This is the moving half of a lift-off hinge on a painted pine cupboard door, with its barrel in view. Take the upright hinge axis as datum, with height 0 at the top of the fixed half, a barrel 12 mm in diameter. An 8 mm pin stands 25 mm up from it. A turned finial with a stub 8 mm in diameter and 10 mm long closes the top at 50 mm. The door's edge is 7 mm from the axis. There the wood is a lip 12 mm thick, whose rear face lies 6 mm behind the axis; solid wood continues to 60 mm from the axis. One hinge may have to carry 350 N downwards and 150 N pulling away from the door, and it turns through up to 177°. The workshop has no press tools. With four to a cupboard, 160 are needed a year.

Without press tools, the leaf has to be a flat blank with one simple bend. It is 2 mm S355 sheet, laser cut. The knuckle is curled through 300° and drilled to 8.2 mm, which gives 0.2 mm of play on the pin. Its end bears on the fixed barrel over about 55 mm², so 350 N gives 6.4 MPa.

The leaf leaves the barrel at its rear, flush with the back of the lip. A 50 mm high neck crosses the 7 mm to the door. Inside the wood the leaf is 63 mm high and ends in a half circle, 45 mm from the axis. That is the outline a 63 mm slotting saw leaves, so edges and tip bear on wood and carry the weight.

Two 2.5 mm nails cross it against the pull. Their 2.8 mm holes are set 0.15 mm towards the axis, so the nails bear at once. At the curl, 150 N on a 5 mm arm gives 750/33 = 23 MPa.

The part in OpenSCAD (millimetres):

```openscad
// Door leaf.
//
// The origin is on the hinge axis at half the barrel's height, 25 mm above the top of the fixed half; the door lies towards -X and its back towards +Y.

$fn = 96;

FIT = 0.2;
KNUCKLE_L = 50;
KNUCKLE_BORE = 8.2;
LEAF_T = 2;
CURL = 300;
KNUCKLE_R = (KNUCKLE_BORE - FIT) / 2 + LEAF_T;  // curled small, then drilled to size
DOOR_LEAF = 45;
LEAF_NECK = 7;
SLOT_D = 63;  // the saw that cuts the slot; the leaf fills it
CROSS_PIN = [2.5, 25];
CROSS_PIN_AT = [12, 16];
PLAY = 0.3;
SIDES = [1, -1];

FILLET = LEAF_T / 2;
LAP = 4;  // degrees that the curl runs on into the neck
eps = 0.01;

// Places [x, z] of the leaf's nails; they are driven from behind the door.
function cross_pins(reach) =
    [for (s = SIDES) [CROSS_PIN_AT[0] - reach, s * CROSS_PIN_AT[1]]];

// The outline of both slot and leaf: driven home, the leaf bears on its edges and tip, and its holes meet the pilots.
module leaf_seat(reach) {
    hull() {
        translate([SLOT_D / 2 - reach, 0])
            intersection() {
                circle(d = SLOT_D, $fn = 360);
                translate([-SLOT_D, -SLOT_D / 2])
                    square(SLOT_D);
            }
        for (s = SIDES)
            translate([-LEAF_NECK - FILLET, s * (SLOT_D / 2 - FILLET)])
                circle(FILLET);
    }
}

module neck() {
    translate([-LEAF_NECK - eps, -KNUCKLE_L / 2])
        square([LEAF_NECK + eps, KNUCKLE_L]);
    // fillets between neck and shoulders
    difference() {
        translate([-LEAF_NECK - eps, -KNUCKLE_L / 2 - FILLET])
            square([FILLET + eps, KNUCKLE_L + 2 * FILLET]);
        for (s = SIDES)
            translate([-LEAF_NECK + FILLET, s * (KNUCKLE_L / 2 + FILLET)])
                circle(FILLET);
    }
}

module leaf_plate(reach) {
    translate([0, KNUCKLE_R, 0])
        rotate([90, 0, 0])
            linear_extrude(LEAF_T)
                difference() {
                    union() {
                        leaf_seat(reach);
                        neck();
                    }
                    for (p = cross_pins(reach))
                        translate([p[0] + PLAY / 2, p[1]])  // offset, so that the pins keep the leaf home
                            circle(d = CROSS_PIN[0] + PLAY);
                }
}

module knuckle() {
    linear_extrude(KNUCKLE_L, center = true)
        difference() {
            circle(KNUCKLE_R);
            circle(KNUCKLE_R - LEAF_T);
            // the curl's opening
            polygon([
                [0, 0],
                for (a = [90 + LAP, 450 - CURL])
                    2 * KNUCKLE_R * [cos(a), sin(a)]
            ]);
        }
}

module leaf(reach) {
    difference() {
        union() {
            knuckle();
            leaf_plate(reach);
        }
        cylinder(d = KNUCKLE_BORE, h = 2 * KNUCKLE_L, center = true);
    }
}

leaf(DOOR_LEAF);
```
